This panel closes one end of a 68 kg wheeled robot's base and forms one wall of two legs. Measured from the floor and the panel's middle, side panels meet it at ±127 mm and its rim is 466 mm up. Below 326 mm each leg leans outward 8.5° in both views, to a wheel saddle whose top is 95 mm up. A 36 mm gearmotor lies in each leg, its axis 23 mm inside the outer faces, and a 6 mm motor plate crosses the leg, its top 175 mm up that axis from the wheel's axle, which is 50 mm above the floor. Measured from the leg's corner, the plate's ears start at 57 mm and the saddle's 12.3 mm slots are centred at 30 mm. A 12 mm spindle journal is lowered in from above to 448 mm, and its bearing housing is held at ±17 mm. The belt motor sits 75 mm below and needs 5 mm of height adjustment; its carrier is held at ±49 mm, 6 mm above the motor's axis. A belt cover is held at ±8 mm, 37 mm below the spindle. Each leg carries 167 N. Five are needed a year, for indoor use and on show.

One sheet can be both wall and legs, which saves two joints in the load path. I use 3 mm 5052, because it folds and welds well. At the foot a leg wall is 50 mm wide, so even the full 167 N gives only 167/150 = 1.1 MPa in direct compression.

Both legs fold on one line, so one press stroke splays them. Between them the wall's lower edge is cut back to 4 mm above that line, so the legs fold free of it. They taper from 76 to 50 mm, end in tabs that stand in the saddles, and have notches for the motor plates.

The spindle needs a notch 14 mm wide, open to the rim, since it arrives already assembled. For the belt motor there is a 36 mm window and two 4.5 mm slots, all lengthened by 5 mm. The housing's and cover's holes take press nuts. The panel is too large to tumble, so its cut edges are chamfered 0.3 mm by hand before folding, all but the four round holes: press nuts need those sharp.

CAD program (build123d, mm):

```python
"""Treble panel."""

import math
from collections import defaultdict
from functools import cache
from build123d import *

BASE_X, BASE_Y, BASE_TOP = 127, 330, 466  # half width, half length, rim
SHEET, BEND_R = 3, 4
EDGE_BREAK = 0.3  # on the sheets that are too large to tumble; at the seams the welds fill it
KNEE, SPLAY = 326, 8.5  # where the legs bend out, and how far
LEG_TOP, LEG_FOOT = 76, 50
LEG_TAB, PLATE_EAR, TAB_PLAY = (30, 12, 2.5), (57, 71), 0.15  # from the leg's corner: a tab's middle, width and depth; an ear's two ends
WHEEL_R = 50
LEG_INSET = 23  # from the leg's outer faces to the drive's axis
FOOT_Z = 45
FLANGE_Z = 175
MOTOR_PLATE = 6
SPINDLE_Z = 448
SPINDLE_SCREW_X = 17
BELT_CENTRES = 75
LIFT_MOTOR_Z = SPINDLE_Z - BELT_CENTRES
SLIDE_TRAVEL = 5
SLIDE_WINDOW = 36
SLIDE_SCREWS = [(-49, 6), (49, 6)]
COVER_SCREWS = [(-8, -37), (8, -37)]
CLEAR = {3: 3.4, 4: 4.5, 5: 5.5, 6: 6.6}
CLINCH_HOLE = {3: 4.2, 4: 5.4, 5: 6.4}
SIDES = (-1, 1)
X = Vector(1, 0, 0)
Y = Vector(0, 1, 0)
LEAN = math.tan(math.radians(SPLAY))
LEG_WAY = Vector(-LEAN, -LEAN, 1).normalized()
AXLE_AT = Vector(BASE_X, BASE_Y, WHEEL_R) + Vector(1, 1, 0) * ((KNEE - WHEEL_R) * LEAN - LEG_INSET)


def outline(*corners):
    """A face through corners (x, y) or (x, y, radius)."""
    if sum(a[0] * b[1] - a[1] * b[0] for a, b in zip(corners, corners[1:] + corners[:1])) < 0:
        corners = corners[::-1]
    points, runs = [Vector(*c[:2]) for c in corners], []
    for k, (corner, p) in enumerate(zip(corners, points)):
        back, on = (points[k - 1] - p).normalized(), (points[(k + 1) % len(points)] - p).normalized()
        if len(corner) == 2:
            runs.append([p])
        else:
            r, half = corner[2], math.acos(back.dot(on)) / 2
            runs.append([p + back * (r / math.tan(half)), p + (back + on).normalized() * (r / math.sin(half) - r), p + on * (r / math.tan(half))])
    edges = []
    for run, after in zip(runs, runs[1:] + runs[:1]):
        if len(run) == 3:
            edges.append(Edge.make_three_point_arc(*run))
        edges.append(Edge.make_line(run[-1], after[0]))
    return Face(Wire(edges))


def half_section(*corners):
    """The section (r, z) of a round piece."""
    return Plane.XZ * outline(*corners)


def bar(a, b, width, mode=Mode.ADD):
    """A round-ended bar from a to b in the current sketch."""
    SlotCenterPoint((Vector(*a) + Vector(*b)) / 2, b, width, mode=mode)


def block(x0, x1, y0, y1, z0, z1, mode=Mode.ADD):
    with Locations(((x0 + x1) / 2, (y0 + y1) / 2, (z0 + z1) / 2)):
        Box(x1 - x0, y1 - y0, z1 - z0, mode=mode)


def drill(points, way, d, depth, blind=False):
    """Holes in the current part; a blind one ends in the drill's point."""
    tip = d / 2 / math.tan(math.radians(59)) if blind else 0
    bit = Solid.revolve(half_section((0, 0), (d / 2, 0), (d / 2, depth), (0, depth + tip)), 360, Axis.Z)
    add([Plane(p, z_dir=way).location * bit for p in points], mode=Mode.SUBTRACT)


def broken_edges(blank, t):
    """A sheet with its outline and cut-outs chamfered on both faces, in the current part. Round holes stay sharp."""
    add(blank)
    normals = defaultdict(list)
    for side in faces():
        for border in side.edges():
            normals[border].append(side.normal_at(border @ 0.5))
    chamfer([border for border, ways in normals.items() if ways[0].dot(ways[-1]) < 0.5 and not border.is_closed and abs(border.length - t) > 0.1], EDGE_BREAK)


def leg_panel(half, corner):
    """A wall with two splayed legs, in the current part. Its outer face is y = 0; the base's corner lies at x = corner."""
    s = math.radians(SPLAY)
    setback = BEND_R * math.tan(s / 2)
    with BuildSketch(Plane.XZ) as wall:
        add(outline((-half, KNEE + setback), (half, KNEE + setback), (half, BASE_TOP), (-half, BASE_TOP)))
        with Locations((0, KNEE + setback)):
            SlotOverall(2 * (corner - LEG_TOP), 8, mode=Mode.SUBTRACT)
    extrude(wall.sketch, -SHEET)
    length = (KNEE - WHEEL_R - FOOT_Z - SHEET * math.sin(s)) / math.cos(s)
    flare, rake = length * math.sin(s), math.degrees(math.atan(math.sin(s)))
    drop = (Vector(BASE_X, BASE_Y, KNEE) - AXLE_AT).dot(LEG_WAY) - FLANGE_Z + MOTOR_PLATE / 2
    splayed = Plane((0, 0, KNEE), X, (0, -math.cos(s), math.sin(s)))
    for side in SIDES:
        x0, x1 = side * (corner - LEG_TOP), side * half
        root = Pos(0, 0, KNEE + setback) * outline((x0, 0), (x1, 0), (x1, SHEET), (x0, SHEET))
        revolve(root, Axis((0, -BEND_R, KNEE + setback), -X), SPLAY)
        with BuildSketch() as leg:
            add(outline((x0, -setback), (x1, -setback), (side * (half + flare), -length), (side * (corner + flare - LEG_FOOT), -length)))
            with Locations((side * (corner + flare - LEG_TAB[0]), -length)):  # the tab that stands in the saddle
                Rectangle(LEG_TAB[1], 2 * LEG_TAB[2])
            with Locations(Pos(side * corner, 0) * Rot(0, 0, side * rake) * Pos(-side * (PLATE_EAR[0] + 5), -drop)):  # the notch for the motor plate's ear
                Rectangle(10 + 2 * TAB_PLAY, MOTOR_PLATE + 2 * TAB_PLAY, mode=Mode.SUBTRACT)
        extrude(splayed * leg.sketch, -SHEET)


def spindle_notch():
    """The spindle drops into this notch"""
    block(-7, 7, 0, SHEET, SPINDLE_Z, BASE_TOP, Mode.SUBTRACT)
    drill([(0, 0, SPINDLE_Z)], Y, 14, SHEET)
    drill([(s * SPINDLE_SCREW_X, 0, SPINDLE_Z) for s in SIDES], Y, CLINCH_HOLE[4], SHEET)


@cache
def treble_panel_blank():
    with BuildPart() as part:
        leg_panel(BASE_X, BASE_X)
        spindle_notch()
        with BuildSketch(Plane.XZ):  # the lift motor slides down in these until its belt is taut
            for (x, z), width in [((0, 0), SLIDE_WINDOW), *[(at, CLEAR[4]) for at in SLIDE_SCREWS]]:
                bar(*[(x, LIFT_MOTOR_Z + z + s * SLIDE_TRAVEL / 2) for s in SIDES], width)
        extrude(amount=-SHEET, mode=Mode.SUBTRACT)
        drill([(x, 0, SPINDLE_Z + z) for x, z in COVER_SCREWS], Y, CLINCH_HOLE[4], SHEET)
    return part.part


@cache
def make_treble_panel():
    blank = treble_panel_blank()
    with BuildPart() as part:
        broken_edges(blank, SHEET)
    return part.part


result = make_treble_panel()
```
